Between a silicon wafer and a hard molybdenum washer, a soft layer must even out the contact. The wafer's lower face is the datum. Its contact metal reaches 25.6 mm diameter, but the control structure inside 5.5 mm must stay untouched.

The hard washer is 23 mm across and 0.5 mm thick, with a 6.5 mm hole. It lies 0.1 mm below the datum, loose, and has to stay concentric with this part. A copper pole follows at 0.6 mm. Round them is a locating collar of 23.8 mm bore. The joint carries 8 kN and 942 A rms at up to 125 °C, in dry nitrogen. Production takes 20,000 a year.

Fine silver is soft enough to yield to the wafer's surface under the clamp, about 8,000 / 375 = 21 MPa over the hard washer's flat face, and it conducts very well. A layer of 0.1 mm is enough and fills the space given.

A flat foil could slip sideways against the hard washer. I turn up its edge into a shallow cup, 23.4 mm outside, which holds the washer with 0.1 mm of play all round. The cup is 0.5 mm high, so its wall ends 0.1 mm short of the pole and is never pinched. Its floor is flat only to 23 mm, the hard washer's own diameter, and then bends up with 0.1 mm inside radius. A sharp-edged washer that shifts would ride up this bend, by as much as 0.1 mm, so I ask the hard washer's designer to round its outer edges by at least 0.1 mm, on both faces. With 0.1 mm its flat face is 22.8 mm across and stays on the cup's flat floor even when the washer touches the wall.

In the collar it can shift by 0.2 mm. The 6.5 mm hole clears the control structure by 0.5 mm all round, so that shift does no harm. The cup is blanked from strip, drawn and pierced in small press tools.

The part in OpenSCAD (millimetres):

```openscad
// Soft washer, drawn mouth up: z = 0 is the face that lies on the wafer, and +z points down from the wafer, to the pole.

$fn = 192;

SILVER_T = 0.1;
WASHER_HOLE = 6.5;
SILVER_D = 23.4;
SILVER_H = 0.5;

function arc(centre, r, from, to, steps = 16) =
    [for (i = [0 : steps])
        let (a = from + (to - from) * i / steps)
        centre + r * [cos(a), sin(a)]];

// Section of a formed strip from the hole to the rim, with a bend of one thickness inside.
module formed_section(hole_r, outer_r, height, thickness) {
    bend = [outer_r - 2 * thickness, 2 * thickness];
    polygon(concat(
        [[hole_r, 0]],
        arc(bend, 2 * thickness, -90, 0),
        [[outer_r, height], [outer_r - thickness, height]],
        arc(bend, thickness, 0, -90),
        [[hole_r, thickness]]
    ));
}

rotate_extrude()
    formed_section(WASHER_HOLE / 2, SILVER_D / 2, SILVER_H, SILVER_T);
```
